Two 608 ball bearings, 22 mm outside and 7 mm wide, carry a vehicle's wheel axle. They are pressed into the two ends of one straight 21.99 mm bore, 33.3 mm long, and must finish flush with its ends. Something has to stand between them that sets their distance and takes the pressing force, about 500 N, on the outer rings alone: the inner rings, 12.5 mm across, turn with the 8 mm axle. Eight are made a year.

Length is what matters: 33.3 - 2 x 7 = 19.3 mm puts both bearings flush when they are pressed home. With a plain tube between them, the bore needs no shoulder and can be machined straight through, which keeps both seats in line.

I turn it from 6061-T6 tube. The outside is 21.9 mm, so it slides into the 21.99 mm bore by hand and doesn't scrape the seats. The 19 mm bore leaves 3.2 mm round the turning inner rings and keeps contact at the outer rings' rim.

The wall is then 1.45 mm, with 93 mm² of section. The pressing force loads it with 500 / 93 = 5 MPa, so aluminium is ample. Both outer edges are broken by 0.3 mm.

The part in OpenSCAD (millimetres):

```openscad
// Bearing sleeve. Spaces the bearings' outer rings.

$fn = 96;

EDGE = 0.3;
PITCH = 19.05;
CHANNEL = 2 * PITCH;
CHANNEL_WALL = 2.3;
INSIDE = CHANNEL - 2 * CHANNEL_WALL;
BETWEEN = INSIDE - 0.2;  // length of the bore that holds both bearings
BEARING_D = 22;
BEARING_W = 7;
SLEEVE_D = BEARING_D - 0.1;
SLEEVE_BORE = 19;
SLEEVE_LEN = BETWEEN - 2 * BEARING_W;

// Half of the wall's section, chamfered at the outer edges.
module wall_profile() {
    r = SLEEVE_D / 2;
    h = SLEEVE_LEN / 2;
    polygon([
        [SLEEVE_BORE / 2, -h],
        [r - EDGE, -h],
        [r, -h + EDGE],
        [r, h - EDGE],
        [r - EDGE, h],
        [SLEEVE_BORE / 2, h]
    ]);
}

rotate_extrude() wall_profile();
```
